Please draw the adaptor between a servo motor and a worm gearbox; it also closes the gearbox and holds the worm's bearing.

Datum is the case's machined face, on the worm's axis. The case has a 62 mm bearing bore and four M6 threads on a 59 mm square. The bearing's outer ring ends 16 mm inside, with a 0.5 mm shim ring on it to set the play. The worm has a 34 mm seal land from 13.5 mm inside to 4.5 mm outside, and ends 6 mm outside.

The motor's face stands 16 mm out. It is 130 mm square with a 110 mm spigot, 5 mm long, and four clearance holes for M8 on a 145 mm circle.

Motor torque reaches 13.5 N m. The worm can thrust outward with 8.6 kN if a rotor snags. Oil inside, slurry outside. 400 a year.

One piece has to centre the motor on the worm, press on the bearing and seal. It is 6061-T6 plate, milled to 130 mm square and 16 mm thick on the motor's side, then turned on the other side in soft jaws.

A 15.5 mm spigot enters the bearing bore and meets the shim. It has an O-ring groove, and its end is relieved to 53 mm, so that it bears on the outer ring alone. Inside it a 47 mm seat holds a lip seal on the worm's land.

On the motor's side a 110 mm recess, 6 mm deep, takes the motor's spigot. Four M8 threads run through the corners.

The M6 heads must disappear beneath the motor, so they sit in 11 mm counterbores with 3 mm of metal under them. The 8.6 kN thrust is 2.15 kN a screw, and shears that metal round the 10 mm head with only about 23 MPa.

The model, in build123d:

```python
"""Motor flange."""

from math import acos, cos, radians, sin, tan
from build123d import *

X, Y, Z = Vector(1, 0, 0), Vector(0, 1, 0), Vector(0, 0, 1)
SIDES = (-1, 1)
MOTOR_END = 84
FLANGE_SCREW = 29.5
MOTOR_X = 100
MOTOR_SQUARE = 130
MOTOR_SPIGOT = 110
MOTOR_PCD = 145
OUTPUT_BEARING, LOWER_BEARING = (35, 72, 18.25, 17, 15), (40, 68, 19, 19, 14.5)  # 30207 above the wheel, 32008 below it
WORM_BEARING, TAIL_BEARING = (35, 62, 18, 18, 14), (17, 40, 13.25, 12, 11)  # 32007, 30203
WORM_SEAL = (34, 47)
WORM_SHOULDER = 50
SHIM = 0.5  # room for the shim ring between the spigot and the bearing
TIGHT_SEAT = 0.03
THREAD_PITCH = {3: 0.5, 4: 0.7, 5: 0.8, 6: 1, 8: 1.25, 10: 1.5, 12: 1.75, 16: 2}
DRILL_POINT = 0.5 / tan(radians(59))


def outline(points):
    """A face through corners (x, y) or (x, y, radius)."""
    corners, edges = [], []
    for a, b, c in zip([points[-1], *points[:-1]], points, [*points[1:], points[0]]):
        at = Vector(*b[:2])
        if len(b) < 3 or not b[2]:
            corners.append((at,))
            continue
        u, v = (Vector(*a[:2]) - at).normalized(), (Vector(*c[:2]) - at).normalized()
        half = acos(u.dot(v)) / 2
        corners.append((at + u * (b[2] / tan(half)), at + (u + v).normalized() * (b[2] / sin(half) - b[2]), at + v * (b[2] / tan(half))))
    for this, following in zip(corners, [*corners[1:], corners[0]]):
        if len(this) == 3:
            edges.append(Edge.make_three_point_arc(*this))
        if (this[-1] - following[0]).length > 1e-6:
            edges.append(Edge.make_line(this[-1], following[0]))
    face = Face(Wire(edges))
    return face if face.normal_at().Z > 0 else -face


def oblong(x0, x1, y0, y1, r=0):
    return [(x0, y0, r), (x1, y0, r), (x1, y1, r), (x0, y1, r)]


def polar(r, angle):
    return r * cos(radians(angle)), r * sin(radians(angle))


def square_of(x, y=None):
    return [(i * x, j * (x if y is None else y)) for i in SIDES for j in SIDES]


def along(at, way, x=None):
    """The plane at a point whose z is the given way."""
    return Plane(origin=at, z_dir=way, x_dir=x or (Y if abs(Vector(way).normalized().X) > 0.9 else (X - Vector(way).normalized() * Vector(way).normalized().X)))


def prism(points, height, plane=Plane.XY, holes=(), mode=Mode.ADD):
    """Extrudes an outline, less its round holes (x, y, d), from the plane."""
    rounds = [Wire.make_circle(d / 2, Plane((x, y, 0))) for x, y, d in holes]
    extrude(plane * Face(outline(points).outer_wire(), rounds), height, dir=plane.z_dir, mode=mode)


def spin(profile, plane=Plane.XY, mode=Mode.ADD):
    """Revolves a profile of (diameter, z) about the plane's z."""
    half = Plane.XZ * outline([(p[0] / 2, *p[1:]) for p in profile])
    revolve(plane * half, Axis(plane.origin, plane.z_dir), mode=mode)


def solid(profile):
    """Closes a profile to the axis at both ends."""
    return [(0, profile[0][1]), *profile, (0, profile[-1][1])]


def rod(d, z0, z1, plane=Plane.XY, mode=Mode.ADD):
    spin([(0, z0), (d, z0), (d, z1), (0, z1)], plane, mode)


def plain(at, way, d, depth):
    return dict(at=tuple(at), along=tuple(way), d=d, depth=depth)


def tapped(at, way, size, depth, pitch=None, through=False):
    pitch = pitch or THREAD_PITCH[size]
    return dict(plain(at, way, round(size - pitch + 0.01, 1), depth + (2 if through else 2.5) * pitch), tap=size, pitch=pitch, tap_depth=depth)


def drill(holes):
    for h in holes:
        d, deep = h["d"], h["depth"]
        mouth = [(h["tap"], -1), (h["tap"], h["tap_depth"]), (d, h["tap_depth"])] if "tap" in h else [(d, -1)]
        spin([(0, -1), *mouth, (d, deep), (0, deep + d * DRILL_POINT)], along(h["at"], h["along"]), Mode.SUBTRACT)


CUP_SEAT, LOWER_SEAT, TAIL_SEAT, WORM_SEAT = (bearing[1] - TIGHT_SEAT for bearing in (OUTPUT_BEARING, LOWER_BEARING, TAIL_BEARING, WORM_BEARING))
RING_GROOVE = (2, 3.3)
RING_LAND = 1.7


def spigot(d, length, shim=0):
    """From a flange, which stands off the case's face at z = 0 by its shim, to the spigot's end, with an O-ring groove."""
    d, root, (deep, wide) = d - 0.04, d - 2 * RING_GROOVE[0], RING_GROOVE
    return [(d, -shim), (d, RING_LAND), (root, RING_LAND), (root, RING_LAND + wide), (d, RING_LAND + wide), (d, length - 0.6), (d - 1.2, length)]


FLANGE_T, FLANGE_SPIGOT, FLANGE_RECESS, FLANGE_SEAT, FLANGE_SEAL = MOTOR_X - MOTOR_END, MOTOR_END - WORM_SHOULDER - WORM_BEARING[2] - SHIM, 6, 3, (WORM_SEAL[1], 8)
MOTOR_SCREWS = [polar(MOTOR_PCD / 2, 45 + 90 * k) for k in range(4)]
FLANGE_OUTLINE = oblong(-MOTOR_SQUARE / 2, MOTOR_SQUARE / 2, -MOTOR_SQUARE / 2, MOTOR_SQUARE / 2, 10)
FLANGE_FACE, FLANGE_COUNTERBORE = spigot(WORM_SEAT, FLANGE_SPIGOT), 11
FLANGE_BORE = [(MOTOR_SPIGOT + 1, -FLANGE_T), (MOTOR_SPIGOT, 0.5 - FLANGE_T), (MOTOR_SPIGOT, FLANGE_RECESS - FLANGE_T), (FLANGE_SEAL[0] + 1.2, FLANGE_RECESS - FLANGE_T),
               (FLANGE_SEAL[0], FLANGE_RECESS - FLANGE_T + 0.6), FLANGE_SEAL, (40, FLANGE_SEAL[1])]
FLANGE_RELIEF = [(53, FLANGE_SPIGOT), (53, FLANGE_SPIGOT - 3), (40, FLANGE_SPIGOT - 3)]
FLANGE_HOLES = [plain((*p, -FLANGE_SEAT), Z, 6.6, FLANGE_SEAT + 1) for p in square_of(FLANGE_SCREW)] + [tapped((*p, -FLANGE_T), Z, 8, FLANGE_T + 3, through=True) for p in MOTOR_SCREWS]

with BuildPart() as part:
    prism(FLANGE_OUTLINE, FLANGE_T, Plane.XY.offset(-FLANGE_T))
    spin(solid(FLANGE_FACE))
    spin(solid(FLANGE_BORE + FLANGE_RELIEF[::-1]), mode=Mode.SUBTRACT)
    for p in square_of(FLANGE_SCREW):
        rod(FLANGE_COUNTERBORE, -FLANGE_T, -FLANGE_SEAT, Plane((*p, 0)), Mode.SUBTRACT)
    drill(FLANGE_HOLES)

result = part.part
```
